Please design the cross member that carries the battery bay of our inspection vehicle. It spans between two lower side rails, 38.1 mm square steel tubes whose inner faces stand 943.8 mm apart.

Measure x from mid-span. The belly sheet and the bay's flange lie against its underside, held by M6 screws from below at x = ±130 and ±380. The electronics tray lies on its top face, 38.1 mm higher, with M5 screws at ±240, ±299 and ±321. All screws are on the centreline, and nobody can reach behind them once the frame is together.

Two members share 74 kg of batteries. The worst case is a jack under the bay, which pushes up with 2,200 N at x = 318. Outdoor use, wet. We need 40 a year.

Both faces and the rails ask for a 38.1 mm section, so I use the same square tube as the rails: S235, 3.18 mm wall, sawn square to 943.8 mm and welded in.

The jack decides the strength. It stands 154 mm from one end, so the moment is 2,200 x 154 x 790 / 944 = 284 N m. With a top hole taken out, the section modulus is about 4,000 mm³, which gives some 70 MPa against a yield of 235.

A 3.18 mm wall holds only three turns of M6, and no nut can be held inside. The threads are therefore blind rivet nuts: four 9 mm holes below for M6 and six 7 mm holes above for M5. Each hole is countersunk, so that the nut's head lies flush and the sheets sit flat. The upper and lower holes are at least 59 mm apart along the tube, so no section loses both walls.

The model, in FreeCAD:

```python
"""Bay cross tube."""

import FreeCAD as App
import Part
from FreeCAD import Vector

RIVET_HOLE = {5: 7, 6: 9, 8: 11}
TUBE, TUBE_WALL, TUBE_R = 38.1, 3.175, 4
HULL_X = 510
CROSS_L = 2 * (HULL_X - TUBE)
BAY_CROSS_Y = 255
BAY_SCREW_X = (-380, -130, 130, 380)
TRAY_SCREW_X = 240
WHEEL_DRIVE_Y = 335
WHEEL_SOCKET_X = 310
Z = Vector(0, 0, 1)
SIDES = (-1, 1)


def square_bar(size, radius, start, end):
    """A square bar along x with rounded corners."""
    bar = Part.makeBox(end - start, size, size, Vector(start, -size / 2, -size / 2))
    return bar.makeFillet(radius, [e for e in bar.Edges if e.BoundBox.XLength > (end - start) / 2])


def rivet_holes(size, places, normal, wall=TUBE_WALL):
    """Countersunk holes for rivet nuts, through the wall on one side of the tube."""
    radius = RIVET_HOLE[size] / 2
    down = normal * -1
    holes = []
    for x in places:
        origin = Vector(x, 0, 0) + normal * (TUBE / 2)
        sink = Part.makeCone(radius + 1, radius, 1, origin, down)
        holes.append(sink.fuse(Part.makeCylinder(radius, wall, origin + down, down)))
    return holes


def square_tube(size, start, end, wall=TUBE_WALL):
    outer = square_bar(size, TUBE_R, start, end)
    return outer.cut(square_bar(size - 2 * wall, TUBE_R - wall, start, end))


CABLE_BRACKET_SCREWS = [(side * 11, BAY_CROSS_Y - WHEEL_DRIVE_Y) for side in SIDES]
TRAY_NUT_X = [side * x for side in SIDES for x in (TRAY_SCREW_X, *[WHEEL_SOCKET_X + x for x, _ in CABLE_BRACKET_SCREWS])]

tube = square_tube(TUBE, -CROSS_L / 2, CROSS_L / 2)
tube = tube.cut(rivet_holes(6, BAY_SCREW_X, Z * -1))
tube = tube.cut(rivet_holes(5, TRAY_NUT_X, Z))

result = tube.removeSplitter()
Part.show(result)
```
